A tool plate rides on two piston rods. One is already fixed and sets the plate's position. This second rod must accept the length error that is left, up to 0.2 either way, then be locked.

Datum is the plate's tool face. The plate is 16 thick with a 16 mm through bore. An M10 set screw with a 7 mm point enters from above, 8 behind the datum, tightened to 10 N m. Nothing may stand out of the tool face. The piston seats 116 behind the datum; it has a 13 mm centring bore 2 deep ahead of that seat, and an M8 thread 12 long behind it.

The rod slides in 16.00 bushes and a rubber seal, both slid on from the front. Stops load the plate joint with 1.25 kN along the rod. Yearly need: 5,000.

The front end stays plain so that it can slide in the plate until it is locked. It stops 1 mm behind the tool face, so a length error can't bring it out of that face.

A flat 2 mm deep and 7.4 long, centred 7 mm from the end, receives the set screw's 7 mm point with 0.2 to spare each way. It keeps any mark below the sliding surface, and its 45 degree flanks catch the point if the rod ever slips. At 10 N m the screw presses with about 7.5 kN; friction on both sides of the rod holds 2 x 0.15 x 7.5 = 2.2 kN against 1.25.

The rod is C45, turned, ground to 15.94, hard chromed to 15.98 and polished for the seal. A 30 degree lead-in lets the seal slide on. At the rear, a 12.96 neck centres the piston and an M8 stud with a thread relief holds it.

CAD program (build123d, mm):

```python
"""Rod B: z runs to the rear from its front end, which lies 1 behind the plate's tool face; y points up, to the set screw."""

import math
from build123d import *

BORE, ROD_D, STROKE = 32, 16, 30
M8 = (8, 1.25, 6.8)
BREAK = 0.3  # chamfer on edges and on the mouths of holes
LEAD_ANGLE = 30  # of every lead-in that a seal passes
LEAD = 0.5  # its height on the radius
LEAD_SLOPE = math.tan(math.radians(LEAD_ANGLE))
LEAD_L = LEAD / LEAD_SLOPE
SEAT_D = BORE + 2 * LEAD  # here only how far out the thread relief's cut reaches, well clear of the rod
COVER_SUNK = 4  # the air holds each cover on its circlip, this far inside the body
ROD_COVER_L = 48
BUMPER_T = 4
SPIGOT_L = 1.3
BEAD_L = 0.7
HUB_L = SPIGOT_L + BEAD_L
PISTON_L = 12
PILOT_D, PILOT_L, PILOT_PLAY = 13, 2, 0.04  # in the hub: centres it on the rod
PLATE_T = 16
PLATE_GAP = 14  # to the body, retracted: a pinch point that the host machine guards
ROD_GROUND_D = ROD_D - 0.06  # f7 once it has its 20 microns of hard chrome; polished to Ra 0.2
ROD_B_SUNK = 1  # its end, behind the tool face
FLAT_L, FLAT_DEPTH = 7.4, 2  # sinks the set screw's point, so that 8 of its thread bear; the flanks are at 45 degrees
STUD_L, STUD_RELIEF_D, STUD_RELIEF_L, STUD_CHAMFER = PISTON_L, 6.2, 2, 1  # M8 for the piston
NECK_L = PILOT_L + 0.5  # the piston seats on its end, clear of the shoulder
PLATE_X = -(PLATE_GAP + STROKE + PLATE_T)
ROD_B_X = PLATE_X + ROD_B_SUNK
PISTON_X = COVER_SUNK + ROD_COVER_L + BUMPER_T
SHOULDER_X = PISTON_X - HUB_L + PILOT_L - NECK_L  # of the rods
ROD_B_L = SHOULDER_X - ROD_B_X
FLAT_AT = PLATE_T / 2 - ROD_B_SUNK
BASE = (Align.CENTER, Align.CENTER, Align.MIN)


def half_section(*corners):
    """A sketch to revolve about z, from its (radius, z) corners."""
    with BuildSketch(Plane.XZ, mode=Mode.PRIVATE) as half:
        Polygon(*corners, align=None)
    return half.sketch


def rims(builder, *places):
    """The round edges at these (diameter, z)."""
    return [edge for edge in builder.edges().filter_by(GeomType.CIRCLE)
            if any(math.dist((2 * edge.radius, edge.arc_center.Z), place) < 0.001 for place in places)]


def groove_section(d, width, at):
    """An outside groove of floor diameter d, centred on z = at."""
    return half_section((d / 2, at - width / 2), (SEAT_D, at - width / 2), (SEAT_D, at + width / 2), (d / 2, at + width / 2))


def rod_blank(length):
    """What both rods share; length is that to the shoulder."""
    r, neck, seat = ROD_GROUND_D / 2, PILOT_D - PILOT_PLAY, length + NECK_L
    shaft = half_section((0, 0), (r - LEAD, 0), (r, LEAD_L), (r, length), (0, length))
    relief = groove_section(STUD_RELIEF_D, STUD_RELIEF_L, seat + STUD_RELIEF_L / 2)
    with BuildPart() as rod:
        revolve(shaft, Axis.Z)  # with a lead-in for the rod seal
        with Locations((0, 0, length)):
            Cylinder(neck / 2, NECK_L, align=BASE)  # the piston's pilot
            Cylinder(M8[0] / 2, NECK_L + STUD_L, align=BASE)
        revolve(relief, Axis.Z, mode=Mode.SUBTRACT)
        chamfer(rims(rod, (ROD_GROUND_D, length), (neck, seat)), BREAK)
        chamfer(rims(rod, (M8[0], seat + STUD_L)), STUD_CHAMFER)
    return rod.part


blank = rod_blank(ROD_B_L)
with BuildPart() as rod:
    add(blank)
    with BuildSketch(Plane((0, ROD_GROUND_D / 2, FLAT_AT), x_dir=(0, 0, 1), z_dir=(1, 0, 0))):
        Trapezoid(FLAT_L + 4 * FLAT_DEPTH, 2 * FLAT_DEPTH, 45)
    extrude(amount=ROD_D / 2, both=True, mode=Mode.SUBTRACT)

result = rod.part
```
